The nose of a robotic mower rolls on a ball-shaped wheel that swivels as the machine turns on the spot. The wheel is built from two of these pieces.

- Wheel diameter 72 mm, round in all directions so that its sides don't dig in
- Turns on a fixed plastic bush, Ø10 x 63.4 mm
- Fork cheeks face each other 63.4 mm apart, evenly about the wheel's middle
- Load: 9 kg mower driving down 20°, 31 N on the wheel, plus knocks from stones
- About 90 rpm in wet grass and soil; no water or clippings may collect inside
- 40,000 pieces a year, from one mould if possible

A solid ball this size would sink and warp as it cools, so the wheel is a hollow shell in two identical halves, welded shut. Polypropylene welds well and sheds wet grass.

One mould makes both halves because the rim is its own mate: about half of it has a tongue 1.5 mm high, the other half a step for the twin's tongue. The hubs meet in the middle too and are welded with the rims. If rims and hubs only touched there, nothing would be left to melt, and the tongue would bottom in its step after 0.1 mm, so the weld couldn't be relied on to keep water out. The rim's land outside tongue and step and the end of the hub therefore each stand 0.5 mm higher; a hot plate with a groove for the tongue melts them, melting and pressing together take that much off each half, and the ball comes out at its drawn size once the bead round its outside is trimmed off. The raised land starts 0.2 mm outside the tongue's root, so that the plate's groove can clear the tongue. The bore opens to 12.5 mm over the last 1.5 mm of the raised hub: a plain bore would leave the bush only 0.4 mm of room round it there, and the weld's bead would block it.

The round wall is 2.5 mm thick and the flat side 2.2. Six ribs, 1.2 mm thick at their tips, tie the wall to the hub, so a stone can't dent it between supports.

The outer side is cut flat 30.9 mm from the middle, 0.8 mm short of the cheek. The bore is 10.25 mm there and widens inward with the core's draft, so the wheel bears on the bush near both ends and stands steady. At 31 N the pressure is slight, and no ball bearing is needed.

CAD program (CadQuery, mm):

```python
"""Caster half. About the axle: z outward from the ball's middle. Two are welded at their rims and hubs into a closed ball that turns on the bush.
Half of the rim has a tongue, and the other half a step for the tongue of its twin."""

import math
import cadquery as cq

BALL_R = 36
THIN = 2.5
CHEEK_IN = 31.7
BALL_SIDE, BALL_WEB, BALL_TONGUE = CHEEK_IN - 0.8, 2.2, (1.1, 1.5)
AXLE_BUSH_D = 10
WELD, BEAD_ROOM = 0.5, (12.5, 1.5)  # what welding takes off rim and hub; width and depth of the bore's room for the bead


def lean(height, degrees):
    """What a drafted wall moves over its height."""
    return height * math.tan(math.radians(degrees))


def peg(root, tip, d, draft):
    """A drafted boss or core pin: d across at the tip."""
    length = abs(tip - root)
    return cq.Solid.makeCone(d / 2 + lean(length, draft), d / 2, length, cq.Vector(0, 0, root), cq.Vector(0, 0, tip - root))


def pin(z0, z1, d):
    return cq.Workplane("XY", origin=(0, 0, z0)).circle(d / 2).extrude(z1 - z0)


def lead_in(mouth, way, d, c=0.5):
    """The chamfer at the mouth of a hole that runs up (way 1) or down (-1)."""
    return cq.Solid.makeCone(d / 2 + c + 0.1, d / 2 - 0.2, c + 0.3, cq.Vector(0, 0, mouth - way * 0.1), cq.Vector(0, 0, way))


def rib(a, b, root, tip, t=1.6):
    """A drafted rib along x from a to b, t thick at its tip."""
    wider = 2 * lean(abs(tip - root), 0.6)
    return (
        cq.Workplane("XY", origin=((a + b) / 2, 0, root))
        .rect(b - a + wider, t + wider)
        .workplane(offset=tip - root)
        .rect(b - a, t)
        .loft(ruled=True)
    )


def ring(points, start=0, arc=360):
    """An upright profile through (radius, z), turned about the axle."""
    return (
        cq.Workplane("XZ")
        .polyline(points)
        .close()
        .revolve(arc, (0, 0, 0), (0, 1, 0))
        .rotate((0, 0, 0), (0, 0, 1), start)
    )


bore, hub, inner, (wide, high) = AXLE_BUSH_D + 0.25, AXLE_BUSH_D + 5, BALL_R - THIN, BALL_TONGUE

half = cq.Workplane("XY").sphere(BALL_R).intersect(pin(0, BALL_SIDE, 2 * BALL_R + 2))
half = half.cut(cq.Workplane("XY").sphere(inner).intersect(pin(-1, BALL_SIDE - BALL_WEB, 2 * BALL_R)))
half = half.union(peg(BALL_SIDE - 1, -WELD, hub, 0.5))

spoke = rib(hub / 2 - 1, BALL_R, BALL_SIDE - 1, 1, 1.2).intersect(cq.Workplane("XY").sphere(BALL_R - 1))
for a in range(0, 360, 60):
    half = half.union(spoke.rotate((0, 0, 0), (0, 0, 1), a))

half = (
    half
    .union(ring([(inner + 0.1, 0), (inner + 0.2, -high), (inner + wide - 0.3, -high), (inner + wide, 0)], 10, 160))
    .cut(ring([(inner - 0.2, 0), (inner + wide, 0), (inner + wide - 0.05, high + 0.1), (inner - 0.2, high + 0.1)], 188, 164))
    .union(ring([(inner + wide + 0.2, 0), (inner + wide + 0.25, -WELD), (BALL_R - 0.15, -WELD), (BALL_R - 0.1, 0)]))  # the rim's land, to be melted
    .cut(peg(-1, BALL_SIDE, bore, 0.5))
    .cut(peg(-1, BEAD_ROOM[1] - WELD, BEAD_ROOM[0], 0.5))
    .cut(lead_in(BALL_SIDE, -1, bore))
)

result = half
```
